Between a furnace's cool base and its hot chamber, whose bottom may reach 245 °C, this part carries the chamber, up to 100 N with a full crucible, and shields the base from its heat. From its centre, x right and y rearward in mm, it rests on M4 standoffs 20 mm high at (±82, ±64) and holds the chamber by M4 screws through spacers 15 mm across at (±56, ±56). Sensors 6 mm thick pass at (0, ±41), a 13.5 mm wire bush sits at (15, 66), and a fixed steel duct of 20 × 40 mm comes up at (−68.8, 0); air must flow under the part, the base's top is 244 × 240 mm, and 3,000 are needed a year.

Heat rules out plastic, and the load at each corner, 25 N, acts 26 mm and 8 mm inside its standoff. A 1.5 mm DC01 sheet with folded edges carries that.

The plate measures 186 × 164 mm. All four edges turn down, 11 mm high overall, which stiffens it. They end 10.5 mm above the base, so air still passes under them. Each flange stops 3.8 mm short of the corner, so the blank folds without a corner weld.

Laser cutting makes the openings before bending:

- 4.5 mm holes for the eight M4 screws
- 9 mm holes for the sensors, 1.5 mm clear all round
- a 14 mm hole for the bush
- a 23 × 43 mm window round the duct, with 1.5 mm a side, so the plate drops over it

CAD program (build123d, mm):

```python
"""Mounting plate."""

from build123d import *

BEND_R = 1.5
CLEAR = {3: 3.4, 4: 4.5, 6: 6.6}
LEAD_HOLE = 9
GROMMET_AT = (15, 66)
GROMMET_D = 14
DUCT_W, DUCT_L, DUCT_T, DUCT_PLAY = 20, 40, 1.5, 1.5
PLATE_W = 186
PLATE_D = 164
PLATE_H = 11
PLATE_SCREWS = (164, 128)
PLATE_T, CHAMBER_SCREWS = 1.5, 112
CARRIER_D = 103
RIB_R = 41
BLANKET = 12
WIRE_D = 1.1
COIL_PITCH = 2.2
COIL_TURNS = 59
COIL_GAP = 20
TAIL_R = 2
LEAD_D = 3
ANCHOR_Z = 3.5
COIL_START, COIL_ANGLE = 180 + COIL_GAP / 2, 360 * COIL_TURNS - COIL_GAP
COIL_RISE, COIL_H = ANCHOR_Z + (LEAD_D + WIRE_D) / 2, COIL_PITCH * COIL_ANGLE / 360
LEAD_R = CARRIER_D / 2 + 1.5 * BLANKET  # the heater's two leads run down through the duct, about this far from the centre
ANCHORS = [Rot(0, 0, COIL_START) * Pos(0, -TAIL_R, ANCHOR_Z),  # a frame for each of these leads; x points outward
           Rot(0, 0, -COIL_START) * Pos(0, TAIL_R, 2 * COIL_RISE + COIL_H - ANCHOR_Z)]
PILLARS = [(i * PLATE_SCREWS[0] / 2, j * PLATE_SCREWS[1] / 2) for i in (-1, 1) for j in (-1, 1)]
PROPS = [(i * CHAMBER_SCREWS / 2, j * CHAMBER_SCREWS / 2) for i in (-1, 1) for j in (-1, 1)]
LEADS = [tuple((anchor * Pos(LEAD_R, 0)).position)[:2] for anchor in ANCHORS]
DUCT_AT = (LEADS[0][0], 0)
PROBES = [(0, -RIB_R), (0, RIB_R)]  # the two sensors


def channel(width, depth, t, r):
    """A folded U section: its back lies on y = 0, its legs point to -y."""
    with BuildSketch(mode=Mode.PRIVATE) as section:
        Rectangle(width, depth, align=(Align.CENTER, Align.MAX))
        fillet(section.vertices().group_by(Axis.Y)[-1], r + t)
        with Locations((0, -t)):
            RectangleRounded(width - 2 * t, 2 * depth, r, align=(Align.CENTER, Align.MAX), mode=Mode.SUBTRACT)
    return section.sketch


CORNER = BEND_R + PLATE_T + 0.8  # each flange of the mounting plate ends this far from the corner


def plate_openings():
    with BuildSketch(mode=Mode.PRIVATE) as openings:
        for d, places in ((CLEAR[4], PILLARS + PROPS), (LEAD_HOLE, PROBES), (GROMMET_D, [GROMMET_AT])):
            with Locations(*places):
                Circle(d / 2)
        with Locations(DUCT_AT):
            RectangleRounded(DUCT_W + 2 * DUCT_PLAY, DUCT_L + 2 * DUCT_PLAY, 2 * DUCT_T)
    return openings.sketch


with BuildPart() as plate:
    for plane, across, along in ((Plane.XZ, PLATE_W, PLATE_D), (Plane.YZ, PLATE_D, PLATE_W)):
        with BuildSketch(plane), Locations((0, PLATE_T)):
            add(channel(across, PLATE_H, PLATE_T, BEND_R))
        extrude(amount=along / 2 - CORNER, both=True)
    extrude(plate_openings(), amount=PLATE_T, mode=Mode.SUBTRACT)

result = plate.part
```
